Wanted: the low bar that ties a front leg to the back post on each side of a miniature display chair. Each chair has two, so we need 48 a year.

Distances run rearwards from the front leg's front face, heights up the leg from the front of its foot.

- The leg's rear face is at 3.4 mm, and its pocket's floor at 2.3 mm.
- The post's front face is at 29.5 mm, and its pocket's floor at 30.7 mm. The post is 2.5 mm wide and turned 14.5°, its front towards the chair's middle, but its pocket will be cut in line with the bar. The bar's middle meets the post's front face 0.1 mm outside the middle of that face. Keep 0.5 mm of post on both sides of it.
- The bar is centred 19 mm up. Another bar's pocket in the leg begins at 21.5 mm; keep at least 1 mm of wood below that.

Pushing or pulling the chair's back loads the bar with up to 6 N along its length. Both pockets will be cut to your section. The bar is visible, indoors.

The load runs along the bar, so the wood itself is hardly stressed: 6 N on 2.1 × 1 mm is about 3 N/mm². The glued ends decide. Each goes at least 1.1 mm into its pocket, and the flat cheeks there give about 3 mm², so the glue sees 2 N/mm². That joint should be pull-tested.

A thickness of 1 mm keeps the required wood beside the slanting pocket in the post. A height of 2.1 mm leaves 1.4 mm of leg below the neighbouring pocket.

The bar is plain oak strip, 28.4 mm long, sawn from sheet and tumbled. Because the post's pocket lies in line with it, both ends are square and left and right bars are the same. All edges are eased 0.2 mm to enter the pockets.

The model, in FreeCAD:

```python
"""Side stretcher, x rearwards and z up; the origin is its middle, 16.5 mm behind the leg's front face and 19 mm up."""

import FreeCAD as App
import Part
from FreeCAD import Vector

LEG = 3.4
DEPTH = 29.5  # from the fronts of the legs to the fronts of the posts
ARRIS = 0.2
STRIP_T = 1
STRETCHER_H = 2.1
LEG_MORTISE_D, POST_MORTISE_D = 1.1, 1.2  # a rail stands on the floor of its mortise
SIDE_L = DEPTH - LEG + LEG_MORTISE_D + POST_MORTISE_D

stretcher = Part.makeBox(SIDE_L, STRIP_T, STRETCHER_H, Vector(-SIDE_L / 2, -STRIP_T / 2, -STRETCHER_H / 2))
result = stretcher.makeFillet(ARRIS, stretcher.Edges)
Part.show(result)
```
